A crew fits and removes a drone's loudspeaker by hand with a 30° turn, and this ring is the half that stays on the loudspeaker. From its lower face: the speaker's bracket is held there by three M3 screws, equally spaced from 0° on a 43 mm circle. From above, a fixed spigot 35.7 mm across enters 12 mm deep, and its shoulder meets the ring 33 mm up. On the 0° side the ring's top 9 mm turn in a recess of the fixed half, 50.6 mm across. The spigot's slots take 3 mm pins 27 mm up, at 0°, 120° and 250°, reaching in to 15 mm from the axis. A catch needs an M3 thread at 97° and a way through for its 4 mm peg at 172°, at the same height. The speaker weighs about 0.6 kg, 2.8 times that at full thrust, and its contacts pass up the middle; 120 a year.

The ring is twisted on and off for years and holds small pins under load, so I make it of 6061 rather than plastic. It is turned from tube, 50 mm outside and 36 mm inside, which gives the spigot 0.15 mm of room all round.

The 7 mm wall suits everything that goes into it. The three bayonet pins are pressed into reamed holes of 2.98 mm and held over the full wall, with 3 mm standing inward. The load of 16 N is small; the long grip is there against knocks when the ring is offered up crooked. The bracket's screws get 7 mm of thread from below, and the catch's thread goes through the wall. The peg's hole is 4.3 mm, so that it drops in freely.

Five short upright flutes on each side give wet fingers a grip for the turn. Three shallow grooves run round the outside.

CAD program (build123d, mm):

```python
"""Speaker coupling. z runs up the ring's axis, and the lower face lies at z = 86."""

import math
from build123d import *

YOKE_TOP = (66, 86)
COLLAR_R = 25
COLLAR_TOP = 119
COLLAR_BOLT_R = 21.5
BAYONET_Z = 113
BAYONET_PINS = (0, 120, 250)
CATCH_SCREW = 97
CATCH_PEG = 172
PEG_D = 4
X, Y, Z = (1, 0, 0), (0, 1, 0), (0, 0, 1)
NX = (-1, 0, 0)
CUT = Mode.SUBTRACT
PITCHES = {2: 0.4, 3: 0.5, 4: 0.7, 5: 0.8, 6: 1}


def ring_of(r, count, first=0):
    return [(r * math.cos(math.radians(first + 360 * k / count)), r * math.sin(math.radians(first + 360 * k / count))) for k in range(count)]


def rectangle(x0, x1, y0, y1, r=0):
    return [(x0, y0, r), (x1, y0, r), (x1, y1, r), (x0, y1, r)]


def slot_between(one, other, width):
    """A slot along x or y, from the centre of one end to that of the other."""
    r = width / 2
    return rectangle(one[0] - r, other[0] + r, one[1] - r, other[1] + r, r)


def sketch(corners):
    """A face in XY through corners (x, y) or (x, y, radius)."""
    points, edges, runs = [Vector(*c[:2]) for c in corners], [], []
    for k, (c, p) in enumerate(zip(corners, points)):
        if len(c) < 3 or not c[2]:
            runs.append((p, p))
            continue
        a, b = (points[k - 1] - p).normalized(), (points[(k + 1) % len(points)] - p).normalized()
        half = math.acos(a.dot(b)) / 2
        runs.append((p + a * (c[2] / math.tan(half)), p + b * (c[2] / math.tan(half)), p + (a + b).normalized() * (c[2] / math.sin(half) - c[2])))
    for run, after in zip(runs, runs[1:] + runs[:1]):
        if len(run) == 3:
            edges.append(Edge.make_three_point_arc(run[0], run[2], run[1]))
        if (run[1] - after[0]).length > 1e-6:
            edges.append(Edge.make_line(run[1], after[0]))
    return Face(Wire(edges))


def across(axis, at):
    """The plane square to an axis: sketches on it are drawn in (y, z), (x, z) or (x, y)."""
    return {"x": Plane.YZ.offset(at), "y": Plane.XZ.offset(-at), "z": Plane.XY.offset(at)}[axis]


def prism(axis, shape, lo, hi, mode=Mode.ADD, at=Location()):
    """Extrudes a sketch, or a list of corners, from lo to hi along an axis."""
    face = sketch(shape) if isinstance(shape, list) else shape
    way = (at * Pos({"x": X, "y": Y, "z": Z}[axis])).position - at.position
    extrude(face.moved(at * across(axis, lo).location), amount=hi - lo, dir=way, mode=mode)


def rod(d, axis, lo, hi, centres=((0, 0),), mode=Mode.ADD, at=Location()):
    """Cylinders from lo to hi along an axis."""
    start = across(axis, hi if axis == "y" else lo)
    add([Solid.make_cylinder(d / 2, hi - lo).moved(at * start.location * Pos(*c)) for c in centres], mode=mode)


def turned(profile, mode=Mode.ADD, at=Location()):
    """Revolves a profile of (r, z) corners about z."""
    add(Solid.revolve(sketch(profile).moved(Plane.XZ.location), 360, Axis.Z).moved(at), mode=mode)


def facing(point, way):
    """A place at point whose z points along way."""
    return Plane(origin=point, z_dir=way).location


def tapped(at, along, size, thread, through=False):
    return dict(at=at, along=along, d=size - PITCHES[size], depth=thread + (1.5 if through else 2), tap=size, tap_depth=thread, through=through)


def drilled(at, along, d, depth, **more):
    return dict(at=at, along=along, d=d, depth=depth, **more)


def reamed(at, along, d, depth, **more):
    return drilled(at, along, round(d - 0.2, 1), depth, ream=d, **more)


def holes(table):
    """Cuts drilled, reamed, tapped and countersunk holes."""
    tools = []
    for h in table:
        r, deep = h.get("ream", h["d"]) / 2, h["depth"]
        mouth = [(h["countersink"] / 2, 0), (r, h["countersink"] / 2 - r)] if "countersink" in h else [(r, 0)]
        if "tap" in h:
            mouth = [(h["tap"] / 2, 0), (h["tap"] / 2, h["tap_depth"]), (r, h["tap_depth"])]
        profile = [(0, 0), *mouth, (r, deep), (0, deep + 0.3 * h["d"] * ("blind" in h))]
        tools.append(Solid.revolve(sketch(profile).moved(Plane.XZ.location), 360, Axis.Z).moved(facing(h["at"], h["along"])))
    add(tools, mode=CUT)


def point(place, x=0, y=0, z=0):
    return [round(v, 4) for v in (place * Pos(x, y, z)).position]


def way(place, x=0, y=0, z=0):
    return [round(v, 6) for v in (place * Pos(x, y, z)).position - place.position]


COLLAR_BOLTS = ring_of(COLLAR_BOLT_R, 3, 0)
COLLAR_BORE_R, COLLAR_GROOVES, COLLAR_GROOVE_R = 18, [(z, z + 1) for z in (89, 93, 104)], COLLAR_R - 0.6
FLUTE_W, FLUTE_Z = 1.5, (96, 102)
COLLAR_FLUTES = [(x, round(math.sqrt(COLLAR_R ** 2 - x ** 2) - 0.8, 1)) for x in range(-14, 0, 3)]  # a finger grip on each side: place and floor of each flute


def on_collar(angle, r=COLLAR_R):
    """A place at the height of the bayonet's pins, whose z points at the collar's axis."""
    return Rot(0, 0, angle) * facing((r, 0, BAYONET_Z), NX)


def into_collar(angle):
    return point(on_collar(angle)), way(on_collar(angle), *Z)


COLLAR_HOLES = [*[tapped((x, y, YOKE_TOP[1]), Z, 3, 7) for x, y in COLLAR_BOLTS], *[reamed(*into_collar(angle), 2.98, 8) for angle in BAYONET_PINS],
                tapped(*into_collar(CATCH_SCREW), 3, 7.5, True), drilled(*into_collar(CATCH_PEG), PEG_D + 0.3, 8)]

with BuildPart() as ring:
    rod(2 * COLLAR_R, "z", YOKE_TOP[1], COLLAR_TOP)
    rod(2 * COLLAR_BORE_R, "z", YOKE_TOP[1], COLLAR_TOP, mode=CUT)
    for span in COLLAR_GROOVES:
        turned(rectangle(COLLAR_GROOVE_R, COLLAR_R + 1, *span), CUT)
    for x, floor in COLLAR_FLUTES:
        for side in (-1, 1):
            prism("y", slot_between(*[(x, z) for z in FLUTE_Z], FLUTE_W), *sorted((side * floor, side * COLLAR_R)), CUT)
    holes(COLLAR_HOLES)

result = ring.part
```
